- Carries the slipping friction stack of a robot joint's brake on the motor shaft.
- Datum: the shaft's shoulder, z = 0, outer diameter 27.6 mm. The seat beyond it is Ø25.5.
- At z = 15.8 the inner ring of a bearing, Ø28.8, must be backed. A fixed plate with an Ø34 bore starts at z = 14.3.
- The stack, counted from the bearing side: lining 1 mm, brake ring 1.5 mm with an Ø30.3 bore, lining 1 mm, pressure plate 1.5 mm, disc spring 45 × 30.5 mm.
- Linings are Ø31 to Ø45. The brake ring must turn freely; the pressure plate must turn with the hub, on two faces 28.1 mm apart.
- The spring gives 125 N when 0.85 mm high. Slip torque is 1.7 Nm.
- Speed up to 3,800 rpm, dry, inside a closed housing.
- 9,000 a year.

The hub has to close the spring's force within itself, so that the bearing never feels the 125 N. A 1.2 mm flange of Ø45 backs one lining, and a circlip groove of Ø28.6 holds the spring at the other end. From lining face to circlip is 5.85 mm, which sets the spring at 0.85 mm.

Two flats, 28 mm apart, key the pressure plate. They end at z = 9.3, under a lining, so the brake ring runs on the full Ø30.

C45 is turned from tube, and the bore is ground to Ø25.47. That 0.03 mm press grips with over 25 Nm at friction 0.12, far above the 1.7 Nm slip torque, so no key is needed. Behind the flange the hub narrows to Ø28.8. This passes through the fixed plate and touches only the bearing's inner ring. The flange clears the plate by 0.8 mm.

The part in CadQuery (millimetres):

```python
"""Large brake hub. The shaft's shoulder, z = 0 in the brief, lies at z = 10 here; the bearing is toward +z in both."""

import cadquery as cq

PRESS = 0.03
LEAD = 0.4
stack = (-17, 9)
journal_d = 25
inner_ring_d = 28.8
hub_d = 30
hub_clip = (28.6, 1.5)
lining = (31, 45)
star_thick = 1.5
disc = (45, 30.5, 0.5, 0.95)
disc_travel = 0.6  # 125 N on two linings of friction 0.35 hold 170 Nm at the joint; forced against the gear's losses it slips at 245
deck = 36
plate = 6
spigot = 4

BEARING_PLATE = 1.5
BEARING_PROUD = 0.2
HUB_STEP = 0.5
LINING = 1
BRAKE_FLANGE = 1.2
BRAKE_GAP = 0.8

hub_seat_d = journal_d + HUB_STEP
sleeve_top = deck - plate
rear_seat = sleeve_top - spigot - BEARING_PROUD
plate_face = rear_seat - BEARING_PLATE
rotor = (stack[0] - 1, stack[1] + 1)
flats = hub_d - 2
brake_face = plate_face - BRAKE_GAP - BRAKE_FLANGE
star = brake_face - LINING - star_thick
brake_plate = star - LINING - star_thick
clip_seat = brake_plate - disc[2] - disc[3] + disc_travel

# Pressed on a seat of its own, between the shaft's shoulder and the rear bearing's inner ring.
bore, r, rim, land = (hub_seat_d - PRESS) / 2, hub_d / 2, lining[1] / 2, inner_ring_d / 2
low, back = rotor[1], brake_face + BRAKE_FLANGE
brake_hub_outline = [
    (bore + LEAD, low), (r - LEAD, low), (r, low + LEAD), (r, brake_face), (rim, brake_face), (rim, back), (land, back),
    (land, rear_seat), (bore, rear_seat), (bore, low + LEAD),
]
hub = cq.Workplane("XZ").polyline(brake_hub_outline).close().revolve(360, (0, 0), (0, 1))

# DIN 471 groove: diameter, from, to.
groove_d, groove_from, groove_to = hub_clip[0], clip_seat - hub_clip[1], clip_seat + 0.1
brake_groove = (
    cq.Workplane("XY", origin=(0, 0, groove_from))
    .circle(hub_d / 2 + 1)
    .circle(groove_d / 2)
    .extrude(groove_to - groove_from)
)

brake_flats_length = star - LINING / 2 - rotor[1]
brake_flats = (
    cq.Workplane("XY", origin=(0, 0, rotor[1]))
    .rarray(flats + 4, 1, 2, 1)
    .rect(4, hub_d)
    .extrude(brake_flats_length)
)

result = hub.cut(brake_groove).cut(brake_flats)
```
